- Keeps a ball bearing in its seat at the end of a robot's forearm. The hand hangs from the bearing's inner ring.
- Datum: the bearing's outer face, flush with the collar round it.
- Bearing: 24 mm outside, 5 mm wide; its inner ring is 17.9 mm across and turns.
- Collar: 29 mm across, with three lugs, each with a 1.9 mm pilot hole 14.5 mm from the axis, evenly spaced.
- The hand's neck, 17.9 mm across, passes through the middle. Its flange, 23 mm across, turns 2.5 mm from the datum. The hand's beam reaches out past the flange and sweeps over the lugs, 4.5 mm from the datum.
- Load: 0.85 N m of tilt from an outstretched hand with its payload.
- Ten a year.

Only 2.5 mm is free before the hand's flange, so the retainer is a flat PETG ring 2 mm thick, printed solid. That leaves 0.5 mm to the turning flange.

The bore has to cover the outer ring and miss everything that turns. At 21.6 mm it laps 1.2 mm over the bearing's edge and clears the inner ring and the neck by 1.85 mm.

Three round lugs match the collar's. The tilt loads the worst screw with 2 x 0.85 N m / (3 x 14.5 mm) = 39 N, which a 2.2 mm tapping screw holds. The screw heads stand proud, but beside the flange: their inner edges are 12.4 mm from the axis and the flange ends at 11.5. The hand's beam passes over them: heads 1.8 mm high end 3.8 mm from the datum, 0.7 mm short of it.

The part in CadQuery (millimetres):

```python
"""Bearing retainer. Screwed onto the turn collar, it clamps the bearing's outer ring against its shoulder."""

import math
import cadquery as cq

LEAD = 0.5
SMALL_CLEAR = 2.5
COLLAR_D = 29
RETAINER_T = 2
RETAINER_BORE = 21.6
RETAINER_R = 14.5
LUG_D = 5.4
RETAINER_SCREWS = [(RETAINER_R * math.cos(math.radians(a)), RETAINER_R * math.sin(math.radians(a))) for a in (90, 210, 330)]

result = (
    cq.Workplane("XY")
    .circle(COLLAR_D / 2 - LEAD)
    .circle(RETAINER_BORE / 2)
    .extrude(RETAINER_T)
    .pushPoints(RETAINER_SCREWS)
    .circle(LUG_D / 2)
    .extrude(RETAINER_T)
    .pushPoints(RETAINER_SCREWS)
    .circle(SMALL_CLEAR / 2)
    .cutThruAll()
)
```
